This is the shell of the return roller in a short belt conveyor. The belt is 450 mm wide, runs on a diameter of 65 mm, and pulls with 1,440 N spread along the roller. A parcel leaving over it adds 300 N downward.

An end piece is pressed into each end. Both have a 65 mm rim that must meet the shell flush, and a spigot of 62.09 mm. One spigot is 40 mm long, and the bearing outside it bends the joint. This joint is also held by 3 mm spring pins, 20 mm from the shell's end face. The other spigot is 12 mm long with the bearing within it.

The shell measures 409 mm between the rims. The bearings' centres are 433 mm apart. The roller turns at nearly 400 rpm and the joints must never work loose. One per conveyor, 1,000 conveyors a year.

Because the load turns round the shell as it rotates, the press fits matter more than the strength. I start from drawn 6061-T6 tube, 65 mm outside with a 2 mm wall, and face and bore it on a lathe.

The seats are 62 mm, held to JS7, which leaves a 1.5 mm wall over the spigots. They are 41 and 13 mm deep, 1 mm more than the spigots, so that the rims close fully. A 0.5 mm chamfer starts each spigot straight.

The pins' holes go through both walls, 20 mm from the end. They are drilled with the end piece already pressed in, so tube and spigot line up.

Together the loads make 1,470 N. Bending is at most about 1,470 x 433 / 8 = 80 N m. Over a section modulus of 6,050 mm³ that gives 13 MPa. The tube sags about 0.1 mm, which the belt won't notice.

The part in CadQuery (millimetres):

```python
"""Idler tube."""

import cadquery as cq

ROLLER_D = 65
ROLLER_L = 446
TUBE_WALL, TUBE_SEAT_D, RIM_L, GROOVED_L = 2, 62, 3, 34
SPIGOT_L = 40
PLAIN_SPIGOT_L = 12
ROLLER_PIN_D = 3
ROLLER_PIN_AT = 20
TUBE_X0 = GROOVED_L - ROLLER_L / 2
IDLER_TUBE_L = ROLLER_L / 2 - RIM_L - TUBE_X0
IDLER_PINS = [ROLLER_PIN_AT]
FAR = 500


length = IDLER_TUBE_L
rear_spigot = PLAIN_SPIGOT_L
pins = IDLER_PINS

tube = cq.Workplane("XY").circle(ROLLER_D / 2).circle(ROLLER_D / 2 - TUBE_WALL).extrude(length)
for z, spigot in ((0, SPIGOT_L), (length, rear_spigot)):
    seat = cq.Workplane("XY", origin=(0, 0, z)).circle(TUBE_SEAT_D / 2).extrude(spigot + 1, both=True)
    tube = tube.cut(seat)
tube = tube.faces("<Z or >Z").edges(cq.selectors.RadiusNthSelector(0)).chamfer(0.5)
tube = tube.cut(
    cq.Workplane("YZ").pushPoints([(0, z) for z in pins]).circle(ROLLER_PIN_D / 2).extrude(FAR, both=True)
)

result = tube
```
